Design the tube between elbow and nozzle of a fire water cannon. Positions run along the jet from the tilt axis.

- Elbow spout: M76 × 1.5 to 106, then 71.9 mm plain to 121, with an O-ring at 116. A 6 mm key at 90 to 104, top 41 mm from the axis, sets the roll. Spares must interchange, wherever their threads start.
- Lock ring, on the spout's thread: it jams against the barrel's rear end, nominally at 89, and its skirt, 82.6 mm inside, reaches over the barrel to 94 and keeps the roll key in.
- Flow straightener: 74 long, 64.07 mm over its press band, 60 bore, ending at 196.
- Sight bracket and tab: 74 bore, together from 200 to 216, clocked by a 4 × 4 × 14 key 118° from the roll key.
- Nozzle: 74 socket from 216 to 225, then M72 × 2 to 238.5 and a 72.6 mm undercut to 243.5. There its 12° cone starts at 51.2 mm.
- Two M3 cable posts at 126, 90° and 180° from the sight key.

Water at 1.0 MPa pulls with 4.1 kN. The cover's slot is 90 mm wide. 1,000 a year.

All the main features are round and share one axis, so the barrel is turned from thick-walled 6061-T6 tube in two chuckings. Notch and seats are milled afterwards, all from the notch.

The outside is 82 mm, which leaves 4 mm each side in the slot. At the rear, the socket's floor is at 121.75, so the barrel can bottom on the spout and then back off by up to a turn until its notch meets the key. The plain 72 mm bore seals on the spout's O-ring anywhere in that 1.5 mm. The thinnest ring is the thread's undercut, 2.8 mm, where 4.1 kN on 697 mm² is 6 MPa.

The straightener presses into a 64 mm bore against a ledge at 196. From 200 the bore narrows at 12° and meets the nozzle's cone.

In front, a shoulder at 200 traps bracket and tab under the nozzle. An O-ring groove lies behind the M72 thread. Post seats leave 2.4 mm of wall under their drilled holes.

The part in CadQuery (millimetres):

```python
"""Barrel."""

import math
import cadquery as cq

WATERWAY = 60
LEAD_IN = 0.5
BARREL_Z = 89
BRACKET_Z = 200
NOZZLE_Z = 216
BARREL_D = 82
UNION_D = 72
UNION_SEAT = 74
UNION_PLAY = 0.08
UNION_L = 26
UNION_GROOVE = (70, 2.4, 5.8)
UNION_RELIEF = (69, 8, 12)
SPOUT_THREAD = 76
SPOUT_PITCH = 1.5
SPOUT_STEP = 106
SPOUT_D = 72
SPOUT_END = 121
SOCKET_UNDERCUT, SOCKET_FLOOR = (76.4, SPOUT_STEP, 109.5), SPOUT_END + SPOUT_PITCH / 2
BARREL_KEY_B = 6
BARREL_KEY_L = 14
BARREL_KEY_Z = 97
BARREL_KEY_ANGLE = 180
NOTCH_END = BARREL_KEY_Z + BARREL_KEY_L / 2 + 1  # room for half a pitch either way
VANE_BORE = 64
VANE_END = 196
CONE_ANGLE = 12


def cone_d(z):
    return WATERWAY - 2 * (z - BRACKET_Z) * tan(CONE_ANGLE / 2)


def tan(degrees):
    return math.tan(math.radians(degrees))


POST_Z = 126
POST_SEAT = 40.5
POST_SPOT = 8
POST_THREAD = 3
POST_ANGLES = (180, 90)  # from the sight key
SIGHT_KEY_B, SIGHT_KEY_L, SIGHT_KEY_Z = 4, 14, 208.8  # DIN 6885 A 4 x 4 x 14, which clocks bracket and tab
SIGHT_KEY_FLOOR = 34.5
BARREL_OUTLINE = [
    (BARREL_D, BARREL_Z, LEAD_IN), (BARREL_D, BRACKET_Z, LEAD_IN), (UNION_SEAT - UNION_PLAY, BRACKET_Z),
    (UNION_SEAT - UNION_PLAY, NOZZLE_Z + UNION_RELIEF[1] - 1), (UNION_D, NOZZLE_Z + UNION_RELIEF[1]), (UNION_D, NOZZLE_Z + UNION_L, 1.3),
    (cone_d(NOZZLE_Z + UNION_L), NOZZLE_Z + UNION_L), (WATERWAY, BRACKET_Z), (WATERWAY, VANE_END), (VANE_BORE, VANE_END),
    (VANE_BORE, SOCKET_FLOOR, LEAD_IN), (SPOUT_D, SOCKET_FLOOR), (SPOUT_D, SOCKET_UNDERCUT[2] + 2), (SPOUT_D + 1.4, SOCKET_UNDERCUT[2]),
    (SPOUT_THREAD, SOCKET_UNDERCUT[2]), (SPOUT_THREAD, BARREL_Z)]
HEAD_ANGLE = 62
NOTCH_ANGLE = BARREL_KEY_ANGLE - HEAD_ANGLE  # on the barrel, from the sight key


def polar(r, degrees):
    return r * math.cos(math.radians(degrees)), r * math.sin(math.radians(degrees))


def chamfered(corners):
    """The (diameter, z) corners of an outline, with each chamfer worked in."""
    points = []
    for k, (d, z, *size) in enumerate(corners):
        if not size:
            points.append((d, z))
            continue
        for other in (corners[k - 1], corners[(k + 1) % len(corners)]):
            share = size[0] / math.hypot((other[0] - d) / 2, other[1] - z)
            points.append((d + (other[0] - d) * share, z + (other[1] - z) * share))
    return points


def half_section(corners):
    """Half the section of a round piece, in the XZ plane."""
    return cq.Workplane("XZ").polyline([(d / 2, z) for d, z in chamfered(corners)]).close()


def band(d1, d2, z1, z2):
    """Half the section of a plain ring or groove."""
    return half_section([(d1, z1), (d2, z1), (d2, z2), (d1, z2)])


def radial(angle, r, z):
    """A plane on a round face, looking outward, with its x along the piece's axis."""
    return cq.Plane(origin=(*polar(r, angle), z), xDir=(0, 0, 1), normal=(*polar(1, angle), 0))


def blind_thread(d, pitch, depth, drilled):
    """Half the section of a tapped hole that enters at z = 0, with the drill's point."""
    core = d - pitch
    return half_section([(0, 0), (d, 0), (d, -depth), (core, -depth), (core, -drilled), (0, -drilled - core / 2 / tan(70))])


def tapped_hole(d, pitch, depth, drilled):
    return blind_thread(d, pitch, depth, drilled).revolve(360, (0, 0, 0), (0, 1, 0))


barrel = half_section(BARREL_OUTLINE).revolve(360, (0, 0, 0), (0, 1, 0))
for d, start, end in (UNION_GROOVE, UNION_RELIEF):
    barrel = barrel.cut(band(UNION_SEAT + 1, d, NOZZLE_Z + start, NOZZLE_Z + end).revolve(360, (0, 0, 0), (0, 1, 0)))
barrel = barrel.cut(band(SPOUT_THREAD - 1, *SOCKET_UNDERCUT).revolve(360, (0, 0, 0), (0, 1, 0)))

notch = (
    cq.Workplane(radial(NOTCH_ANGLE, BARREL_D / 2, BARREL_Z))
    .slot2D(2 * (NOTCH_END - BARREL_Z), BARREL_KEY_B)  # open at the mouth
    .extrude(-BARREL_KEY_B)
)
barrel = barrel.cut(notch)

post_hole = tapped_hole(POST_THREAD, 0.5, 4.8, 5.6).val()
for angle in POST_ANGLES:
    seat = radial(angle, POST_SEAT, POST_Z)
    barrel = barrel.cut(cq.Workplane(seat).circle(POST_SPOT / 2).extrude(2))
    barrel = barrel.cut(cq.Workplane(obj=post_hole.moved(seat.location)))

sight_keyway = (
    cq.Workplane(radial(0, SIGHT_KEY_FLOOR, SIGHT_KEY_Z))
    .slot2D(SIGHT_KEY_L, SIGHT_KEY_B)
    .extrude(SIGHT_KEY_B)
)
barrel = barrel.cut(sight_keyway)

result = barrel
```
